A 55 mm square servo motor needs its drive end, which bolts to the machine, carries front bearing and shaft seal, and closes the housing. Measured rearward from the mounting face: the machine takes a 40 j6 collar standing 2.5 mm forward and four M5 screws on a 63 mm circle, their heads behind; a 28 x 7 mm seal starts at 0.5 mm; a 28 x 8 mm bearing floats at 12 to 20 mm, with a spring and shim in the 2.5 mm before it; at 22 mm the housing begins, with a 51 mm bore, a 1.5 mm O-ring, a 2 mm dowel at (14.8, -24.2) and four M3 tie screws at (±24.2, ±14.8) reaching 7.5 mm past the joint; the wound stator starts at 27.5 mm. The bearing brings 185 N and torque peaks at 3.4 Nm, under water jets, in 20,000 motors a year.

Flange, seal bore and bearing seat belong in one piece, so that few fits lie between machine and shaft. At this volume that is a die casting in A380, turned from both ends.

A 2 mm web with a 20 mm bore parts seal and bearing, and the spring stands on it. The bearing sits in a hub about 3 mm thick. A ring-shaped pocket round the hub keeps the walls even for casting, and four ribs, about 3 mm thick, carry the 185 N outward.

The flange is 9.5 mm thick. Behind it the corners are fluted for the M5 heads. Its holes are cored from both sides and are 5.3 mm wide at their waist; the collar does the centring, so they need no machining.

The rear spigot is 0.03 mm smaller than the housing's bore. Its groove leaves 1.2 mm for the 1.5 mm O-ring, a squeeze of 20 %. The M3 threads run 9 mm deep, 1.5 mm past the screws' tips.

The part in build123d (millimetres):

```python
"""Front shield."""

from math import radians, tan
from build123d import *

FRAME = 55
FRAME_CORNER = 3.5
LAND = 37  # the flat between two corner flutes
FLUTE_ROOT, FLUTE_R, FLUTE_EDGE = 17.1, 4.5, 0.8  # room for M5 socket heads
DRAFT_OUT = 1
DRAFT_IN = 2
STOCK = 0.5
BLEND = 0.6
SPIGOT_LENGTH, SPIGOT_PLAY, SPIGOT_CHAMFER = 5, 0.03, 0.4
GLAND_DEPTH = 1.2
GLAND_WIDTH = 2
GLAND_START = 1.5
SCREW_FAR, SCREW_NEAR = 24.2, 14.8  # screws run in the lands beside the flutes
TIE_POINTS = [(sx * SCREW_FAR, sy * SCREW_NEAR) for sx, sy in ((1, 1), (-1, 1), (-1, -1), (1, -1))]
PITCH = {2: 0.4, 2.5: 0.45, 3: 0.5}
DRILL_POINT, MOUTH = 118, 0.2  # MOUTH: the chamfer of tapped holes and dowel holes
DOWEL_FREE = 2.4
DOWEL_HOLE = 4
HOUSING_DOWEL = (SCREW_NEAR, -SCREW_FAR)
FRONT_LENGTH = 22
FLANGE_T, FLANGE_PARTING, FLANGE_EDGE = 9.5, 3, 0.3
PILOT_D, PILOT_H, PILOT_CHAMFER = 40, 2.5, 0.5  # 40 j6
RELIEF_D, RELIEF_DEPTH = 41.6, 0.08
MOUNT_PCD, MOUNT_WIDTH, MOUNT_STRETCH = 63, 5.3, 0.75  # cored for M5; the width is at their waist
MOUTH_D, MOUTH_STEP = 32.5, 1.1
SEAL_D = 28
SEAL_W = 7
SEAL_Z = 0.5
WEB_BORE, WEB_REAR = 20, 9.5
FRONT_HUB_D, FRONT_HUB_END, FRONT_FLOOR = 34, 22, 5
CHAMBER_D, CHAMBER_DRAFT, RIB_T = 46.6, 1.5, 2.5
TIE_THREAD = 9
TIE_DRILL = 11
FRONT_BEARING = (12, 28, 8, 17.1)
BEARING_PLAY = 0.01
HOUSING_BORE = 51
DOWN = (Align.CENTER, Align.CENTER, Align.MAX)


def lean(length, angle):
    """How far a drafted face moves over a length."""
    return length * tan(radians(angle))


def half_section(*points):
    """A closed outline of (radius, z) points, to revolve; a third number rounds that corner."""
    with BuildSketch(Plane.XZ) as section:
        Polygon(*[p[:2] for p in points], align=None)
        for r, z, radius in (p for p in points if len(p) > 2):
            fillet(section.vertices().sort_by_distance((r, z, 0))[0], radius)
    return section.sketch


def drafted(sketch, start, end, angle):
    """A plan sketch extruded from z = start to end; its sides lean in by the angle, or out if that is negative."""
    way = (0, 0, 1 if end > start else -1)
    with BuildPart() as prism:
        extrude(Pos(0, 0, start) * sketch, amount=abs(end - start), dir=way)
        draft(prism.faces().filter_by(Axis.Z, reverse=True), Plane((0, 0, start), z_dir=way), angle)
    return prism.part


def drilled(d, depth):
    """Half section of a blind hole that runs to -z and ends in the drill's point."""
    return half_section((0, 0), (d / 2, 0), (d / 2, -depth), (0, -depth - d / 2 / tan(radians(DRILL_POINT / 2))))


def mouth(d):
    return half_section((0, 0), (d / 2 + MOUTH, 0), (0, -d / 2 - MOUTH))


def dowel_hole():
    with BuildPart() as hole:
        revolve(drilled(DOWEL_FREE, DOWEL_HOLE), Axis.Z)
        revolve(mouth(DOWEL_FREE), Axis.Z)
    return hole.part


def tapped_hole(d, thread, depth):
    with BuildPart() as hole:
        revolve(drilled(d - PITCH[d], depth), Axis.Z)
        Cylinder(d / 2, thread, align=DOWN)
        revolve(mouth(d), Axis.Z)
    return hole.part


def from_rear(points, z):
    return [Location((x, y, z)) for x, y in points]


def spigot_line(d, z, way):
    """A spigot with its O-ring gland, from the shoulder at z to the tip; way is +1 rearward."""
    r, root = (d - SPIGOT_PLAY) / 2, d / 2 - GLAND_DEPTH
    steps = [(r, 0), (r, GLAND_START), (root, GLAND_START), (root, GLAND_START + GLAND_WIDTH), (r, GLAND_START + GLAND_WIDTH),
             (r, SPIGOT_LENGTH - SPIGOT_CHAMFER), (r - SPIGOT_CHAMFER, SPIGOT_LENGTH)]
    return [(radius, z + way * along) for radius, along in steps]


def cast_boss(d, root, tip, stock=STOCK):
    """Half section of a boss as cast: stock and draft on its diameter, and a blend into the face at z = root."""
    r, into = d / 2 + stock, 0.2 if tip < root else -0.2
    return half_section((0, tip), (r - 0.1, tip), (r + 0.1, root, BLEND), (r + 0.8, root), (r + 0.8, root + into), (0, root + into))


def frame_corners():
    """The corners of the fluted section, each with its radius."""
    quarter = [(FRAME / 2, LAND / 2, FLUTE_EDGE), (FLUTE_ROOT, FLUTE_ROOT, FLUTE_R), (LAND / 2, FRAME / 2, FLUTE_EDGE)]
    return [(x * c - y * s, x * s + y * c, r) for c, s in ((1, 0), (0, 1), (-1, 0), (0, -1)) for x, y, r in quarter]


def rounded_outline(corners):
    with BuildSketch() as outline:
        Polygon(*[c[:2] for c in corners], align=None)
        for x, y, radius in (c for c in corners if len(c) > 2):
            fillet(outline.vertices().sort_by_distance((x, y, 0))[0], radius)
    return outline.sketch


def front_shield_casting():
    hub_r, wall_r, tip = FRONT_HUB_D / 2, CHAMBER_D / 2, FRONT_LENGTH + SPIGOT_LENGTH + STOCK
    seal_r, bearing_r, nose = SEAL_D / 2 - STOCK, FRONT_BEARING[1] / 2 - STOCK, -PILOT_H - STOCK
    seal_floor, bearing_floor = SEAL_Z + SEAL_W - STOCK, WEB_REAR + STOCK
    with BuildSketch() as flange:
        RectangleRounded(FRAME, FRAME, FRAME_CORNER)
    with BuildSketch() as waist:
        with Locations((MOUNT_PCD / 2, 0)):
            SlotCenterToCenter(MOUNT_STRETCH, MOUNT_WIDTH)
    with BuildPart() as shield:
        add(drafted(flange.sketch, FLANGE_PARTING, -STOCK, DRAFT_IN))
        chamfer(shield.edges().group_by(Axis.Z)[0], FLANGE_EDGE + STOCK)
        add(drafted(flange.sketch, FLANGE_PARTING, FLANGE_T, DRAFT_OUT))
        add(drafted(rounded_outline(frame_corners()), FLANGE_PARTING, FRONT_LENGTH + STOCK, DRAFT_OUT))
        # pilot and spigot
        revolve(cast_boss(PILOT_D, -STOCK, nose), Axis.Z)
        revolve(cast_boss(HOUSING_BORE, FRONT_LENGTH + STOCK, tip), Axis.Z)
        # seal bore, web, bearing bore, and the room round the hub
        revolve(half_section(
            (0, nose), (MOUTH_D / 2 - STOCK, nose), (seal_r + 0.1, SEAL_Z), (seal_r - 0.2, seal_floor, 0.8), (WEB_BORE / 2 - STOCK + 0.1, seal_floor),
            (WEB_BORE / 2 - STOCK, (seal_floor + bearing_floor) / 2), (WEB_BORE / 2 - STOCK + 0.1, bearing_floor), (bearing_r - 0.3, bearing_floor, 0.8),
            (bearing_r + 0.2, FRONT_HUB_END), (hub_r, FRONT_HUB_END), (hub_r + lean(FRONT_HUB_END - FRONT_FLOOR, DRAFT_IN), FRONT_FLOOR, 1.2),
            (wall_r - lean(tip - FRONT_FLOOR, CHAMBER_DRAFT), FRONT_FLOOR, 1.2), (wall_r, tip), (0, tip)), Axis.Z, mode=Mode.SUBTRACT)
        # four ribs tie the hub to the wall
        with BuildSketch(Plane.XY.offset(FRONT_FLOOR - 1)):
            with PolarLocations((hub_r + wall_r) / 2, 4):
                Rectangle(wall_r - hub_r + 3, RIB_T + 1)
        extrude(amount=FRONT_HUB_END - FRONT_FLOOR - 1, taper=DRAFT_IN)
        fillet([e for e in shield.edges(Select.NEW) if e.bounding_box().size.Z > 0.01 or e.center().Z < FRONT_FLOOR + 0.01], BLEND)
        # mounting holes, cored from both sides
        with PolarLocations(0, 4, 45):
            add(drafted(waist.sketch, FLANGE_PARTING, FLANGE_T, -DRAFT_IN), mode=Mode.SUBTRACT)
            add(drafted(waist.sketch, FLANGE_PARTING, -STOCK, -DRAFT_IN), mode=Mode.SUBTRACT)
    return shield.part


FLANGE_LINE = [(PILOT_D / 2 - PILOT_CHAMFER, -PILOT_H), (PILOT_D / 2, PILOT_CHAMFER - PILOT_H), (PILOT_D / 2, RELIEF_DEPTH), (PILOT_D / 2 + 0.25, RELIEF_DEPTH), (RELIEF_D / 2, 0)]
SEAL_LINE = [(MOUTH_D / 2, -PILOT_H), (MOUTH_D / 2 - MOUTH_STEP, MOUTH_STEP - PILOT_H), (SEAL_D / 2, SEAL_Z), (SEAL_D / 2, SEAL_Z + SEAL_W), (WEB_BORE / 2, SEAL_Z + SEAL_W)]
FRONT_SEAT_R = (FRONT_BEARING[1] + BEARING_PLAY) / 2
FRONT_SEAT_LINE = [(FRONT_SEAT_R + 0.5, FRONT_HUB_END), (FRONT_SEAT_R, FRONT_HUB_END - 0.5), (FRONT_SEAT_R, WEB_REAR), (WEB_BORE / 2, WEB_REAR)]

far, tip = FRAME, FRONT_LENGTH + SPIGOT_LENGTH
with BuildPart() as shield:
    add(front_shield_casting())
    revolve(half_section(*FLANGE_LINE, (far, 0), (far, -5), (0, -5), (0, FRONT_HUB_END), *FRONT_SEAT_LINE, *SEAL_LINE[::-1]), Axis.Z, mode=Mode.SUBTRACT)
    revolve(half_section((far, FRONT_LENGTH), *spigot_line(HOUSING_BORE, FRONT_LENGTH, 1), (0, tip), (0, tip + 2), (far, tip + 2)), Axis.Z, mode=Mode.SUBTRACT)
    with Locations(*from_rear(TIE_POINTS, FRONT_LENGTH)):
        add(tapped_hole(3, TIE_THREAD, TIE_DRILL), mode=Mode.SUBTRACT)
    with Locations(*from_rear([HOUSING_DOWEL], FRONT_LENGTH)):
        add(dowel_hole(), mode=Mode.SUBTRACT)

result = shield.part
```
